This rod links a spring cylinder to the lower arm of a large robot and is always in tension: 6.1 kN with the arm upright, 21.3 kN with it lowered, for millions of cycles. Take the flat face of the rod eye as zero. The eye has an M24 thread 35 mm deep behind that face. The piston's near face stands at 532 mm; its M24 thread is 24 mm long, and a 12 mm lock nut follows it. Between them the rod slides through a 32 mm composite bush and a wiper, and the bush covers the stretch from 15 to 352 mm. A stop sleeve of 33 mm bore hangs from the piston round the rod. The outer end sees workshop dust. 1,000 a year.

The rod has to pull, slide and set the distance between eye and piston. I turn it from 42CrMo4 bar, which suits a threaded part under repeated tension, and grind the sliding length.

The body is 31.95 mm in diameter, 0.05 under the bush, and runs the full 532 mm from shoulder to shoulder. Eye and piston both tighten against a shoulder, so the length between them comes from the lathe and not from setting the threads. The body also clears the 33 mm sleeve.

Both ends are M24. A relief of 20 mm diameter and 6 mm length at each shoulder lets the thread run out and the faces seat. It is the weakest section: 21,300 / 314 = 68 MPa, swinging by 48 MPa each cycle. The eye's end is 30 mm long. The piston's end is 36 mm, which passes through the piston and ends flush with the lock nut. Small chamfers lead the ground body into bush and wiper.

CAD program (OpenSCAD, mm):

```openscad
// Balancer rod.

$fn = 96;

PLAY = 0.05;
SHOULDER_X = -320;
SHOULDER_Z = 780;
SHOULDER_ANGLE = 6;
SHOULDER = [SHOULDER_X, SHOULDER_Z];
CRANK = 247;
TRUNNION_REACH = 680;
DEAD_CENTRE = -11;
TRUNNION = polar(TRUNNION_REACH, DEAD_CENTRE, SHOULDER);
EYE = polar(CRANK, DEAD_CENTRE + SHOULDER_ANGLE, SHOULDER);
EYE_REACH = norm(EYE - TRUNNION);
PISTON_FACE = 200;
ROD_D = 32;
EYE_SHANK = 78;
EYE_THREAD = 30;
ROD_LENGTH = round(EYE_REACH) - EYE_SHANK + PISTON_FACE;
PISTON_DEPTH = 25;
ROD_SHOULDER = ROD_LENGTH - PISTON_DEPTH;
ROD_THREAD = [ROD_SHOULDER + 6, ROD_SHOULDER + 36];  // for the piston and its lock nut

// Diameter, height and chamfer of each corner
ROD = [
    [0, -EYE_THREAD, 0],
    [24, -EYE_THREAD, 2],
    [24, -6, 0],
    [20, -6, 0],
    [20, 0, 0],
    [ROD_D - PLAY, 0, 0.5],
    [ROD_D - PLAY, ROD_SHOULDER, 0.5],
    [20, ROD_SHOULDER, 0],
    [20, ROD_THREAD[0], 0],
    [24, ROD_THREAD[0], 0],
    [24, ROD_THREAD[1], 2],
    [0, ROD_THREAD[1], 0]
];

function polar(r, degrees, at = [0, 0]) = at + r * [cos(degrees), sin(degrees)];

function unit(v) = v / norm(v);

// Each corner as one point or the two ends of its chamfer.
function corners(outline) = [
    for (k = [0 : len(outline) - 1])
        let (
            n = len(outline),
            p = place(outline[k]),
            a = unit(place(outline[(k + n - 1) % n]) - p),
            b = unit(place(outline[(k + 1) % n]) - p),
            c = outline[k][2]
        )
        each (c > 0 ? [p + a * c, p + b * c] : [p])
];

function place(corner) = [corner[0] / 2, corner[1]];

// Revolves a profile about the z axis.
module turned(profile) {
    rotate_extrude()
        polygon(corners(profile));
}

turned(ROD);
```
